On the left of a tracked toy rover, one part holds three idle wheels on their axles and the outer end of the drive shaft. It is also what a buyer sees from the side, so it should dress the wheels.

Distances x run outward from the rover's middle, y rearward, z up from the floor, in mm. Wheel axles: (y, z) = (−36.3, 29), (6, 14), (39, 14). The wheels fill x 67.6 to 92.5. Their bores widen from 9.4 at x 67.9 to 9.9 at x 92.5. On each axle the hull offers a stub, 6.0 across at its tip at x 74.5, with a pilot for a 2.2 screw.

The drive shaft, at (38, 43.5), ends at x 97.7 in a bronze bush 5 across and 4 long. The hub of its sprocket, 7 across, ends at x 92.5. Stay within x 125.

Loads: 45 N up on the middle wheel at x 80; 5 N on the bush. Indoors, 100,000 a year.

All three axles and the bush must keep their spacing, so one ABS injection moulding holds them. Arms 13 mm wide and 2.7 mm thick join the axles just outside the wheels.

The journals are moulded on, 9 mm at the tip and drafted 0.6°. Each ends in a socket 6.6 mm deep and 6.45 mm at its mouth. That is about 0.3 mm looser than the stub, so three sockets go over three stubs without a fight, and the socket floors set the distance. From outside, a 4.8 mm well takes the screw and its driver. Beyond the socket the 45 N bends the journal at only about 4 MPa.

The bush sits in a 5.2 mm bore with six small crush ribs. They grip it without squeezing its bore.

Outside, domed discs of 26.5 and 11.5 mm radius and two studs dress the axles. All are hollow from behind, and a two-plate mould makes the part.

CAD program (CadQuery, mm):

```python
"""Left frame, drawn as the right one and mirrored. Its own x runs forward (the brief's -y), y up from the floor, and z outward from the brief's x = 92.9."""

import math
import cadquery as cq

WALL = 2
THIN = 1.6
DRAFT = 1
FINE = 0.6
PLAY, SEAM, LEAD_IN = 0.2, 0.1, 0.3
SMALL_CLEAR = 2.5
FRONT_AXLE = (-36.3, 29)
REAR_AXLE = (38, 43.5)
ROAD_AXLES = [(6, 14), (39, 14)]
FRAME_X, FRAME_T, ARM_W = 92.9, 2.7, 13
DISC_R, DISC_RIM, DISC_DOME, HUB_D, HUB_H = 26.5, 2.8, 8.5, 8, 16.5
REAR_DISC_R, REAR_DISC_RIM, REAR_DISC_DOME, REAR_HUB_D, REAR_HUB_H = 11.5, 2.8, 4.5, 8, 9.5
STUDS = [((-24.5, 41), 6.5), ((-59, 26.5), 5.5)]  # (y, z), diameter
STUD_H, TEARDROP_L = 10, 46
JOURNAL_D, JOURNAL_X, WELL_D = 9, 67.9, 4.8
STUB_D = 6
STUB_X = 74.5
STUB_PLAY = 0.45
BUSH_D = 5
BUSH_L = 4
BUSH_RIBS = 6
BUSH_RIB_D = 1
BUSH_CRUSH = 0.04
SHAFT_D = 2.5


def lean(height, angle=DRAFT):
    return height * math.tan(math.radians(angle))


def post(at, root_z, tip_z, tip_d, angle=FINE):
    """A round boss or core pin that narrows from its root to its tip."""
    root, along = cq.Vector(*at, root_z), cq.Vector(0, 0, math.copysign(1, tip_z - root_z))
    height = abs(tip_z - root_z)
    if angle:
        return cq.Workplane(cq.Solid.makeCone(tip_d / 2 + lean(height, angle), tip_d / 2, height, root, along))
    return cq.Workplane(cq.Solid.makeCylinder(tip_d / 2, height, root, along))


def pilot(at, mouth_z, end_z, d, angle=FINE):
    """A cored hole of this size at its mouth, which has a lead-in."""
    hole = post(at, mouth_z, end_z, d - 2 * lean(abs(end_z - mouth_z), angle), angle)
    return hole.union(post(at, mouth_z, mouth_z + math.copysign(LEAD_IN, end_z - mouth_z), d - 2 * lean(LEAD_IN, 2 * angle), 45))


def dome(at, radius, rim, height, inset):
    """A wheel disc of the side frame, or its hollow: a drafted rim, a shoulder and a shallow dome."""
    shoulder = (radius - inset - lean(rim), rim - 0.75 * inset)
    crown = (HUB_D / 2 + 1, height - inset)
    outline = (
        cq.Workplane("XY")
        .moveTo(0, height - inset)
        .lineTo(*crown)
        .tangentArcPoint(shoulder, relative=False)
        .lineTo(radius - inset, 0)
        .lineTo(0, 0)
        .close()
    )
    section = cq.Sketch().face(outline.val())
    if not inset:
        section = section.vertices(cq.selectors.NearestToPointSelector((*shoulder, 0))).fillet(1.5)
    return cq.Workplane("XZ").placeSketch(section).revolve(360, (0, 0, 0), (0, 1, 0)).translate((*at, 0))


def make_right_frame():
    """Carries the idle wheels and the outer end of the sprocket's shaft. Its own x and y are the rover's y and z."""
    axles, upper_arm = [FRONT_AXLE, *ROAD_AXLES], (FRONT_AXLE[0], REAR_AXLE[1] - 3)
    discs = [(FRONT_AXLE, DISC_R, DISC_RIM, DISC_DOME), (REAR_AXLE, REAR_DISC_R, REAR_DISC_RIM, REAR_DISC_DOME)]
    foot, seat = JOURNAL_X - FRAME_X, STUB_X - FRAME_X

    # arms
    frame = cq.Workplane("XY")
    for a, b in zip([*axles, REAR_AXLE], [*ROAD_AXLES, REAR_AXLE, upper_arm]):
        middle = ((a[0] + b[0]) / 2, (a[1] + b[1]) / 2)
        angle = math.degrees(math.atan2(b[1] - a[1], b[0] - a[0]))
        frame = frame.pushPoints([middle]).slot2D(math.dist(a, b) + ARM_W, ARM_W, angle).extrude(FRAME_T)

    # the rear disc runs out into the upper arm like a teardrop
    ahead = math.atan2(upper_arm[1] - REAR_AXLE[1], upper_arm[0] - REAR_AXLE[0])
    flank = math.acos(REAR_DISC_R / TEARDROP_L)
    teardrop = [
        (REAR_AXLE[0] + r * math.cos(ahead + turn), REAR_AXLE[1] + r * math.sin(ahead + turn))
        for r, turn in [(REAR_DISC_R - LEAD_IN, -flank), (TEARDROP_L, 0), (REAR_DISC_R - LEAD_IN, flank)]
    ]
    frame = frame.polyline(teardrop).close().extrude(FRAME_T)

    for disc in discs:
        frame = frame.union(dome(*disc, 0))
    for disc in discs:
        frame = frame.cut(dome(*disc, WALL))
    frame = frame.union(post(FRONT_AXLE, DISC_DOME - THIN, HUB_H, HUB_D, 2))
    frame = frame.union(post(REAR_AXLE, REAR_DISC_DOME - THIN, REAR_HUB_H, REAR_HUB_D, 2))
    for at, d in STUDS:
        frame = frame.union(post(at, 0, STUD_H, d, 2).cut(dome(*discs[0], WALL / 2)))
    frame = frame.edges("%CIRCLE").filter(lambda e: e.Center().z > REAR_HUB_H - SEAM).fillet(0.6)
    for at, d in STUDS:
        frame = frame.cut(post(at, 0, STUD_H - THIN, d - 2 * THIN, DRAFT))

    # hollow journals, each socketed on a stub of the hull; the rear hub grips the shaft's bush on crush ribs, and the sprocket shuts it in
    for at in axles:
        frame = (
            frame.union(post(at, DISC_DOME - WALL / 2 if at == FRONT_AXLE else 0, foot, JOURNAL_D))
            .cut(pilot(at, foot, seat, STUB_D + STUB_PLAY))
            .cut(post(at, HUB_H, seat + THIN, WELL_D))
            .cut(post(at, seat, seat + THIN, SMALL_CLEAR, 0))
        )
    frame = frame.union(post(REAR_AXLE, REAR_DISC_DOME - WALL / 2, 0, REAR_HUB_D - PLAY))
    frame = frame.cut(pilot(REAR_AXLE, 0, BUSH_L, BUSH_D + PLAY, 0))
    ribs = (
        cq.Workplane("XY", origin=(*REAR_AXLE, 2 * LEAD_IN))
        .polarArray((BUSH_D + BUSH_RIB_D) / 2 - BUSH_CRUSH, 0, 360, BUSH_RIBS)
        .circle(BUSH_RIB_D / 2)
        .extrude(BUSH_L - 2 * LEAD_IN)
    )
    return frame.union(ribs).cut(post(REAR_AXLE, BUSH_L, REAR_HUB_H - THIN, SHAFT_D + 1))


result = make_right_frame().mirror("YZ")
```
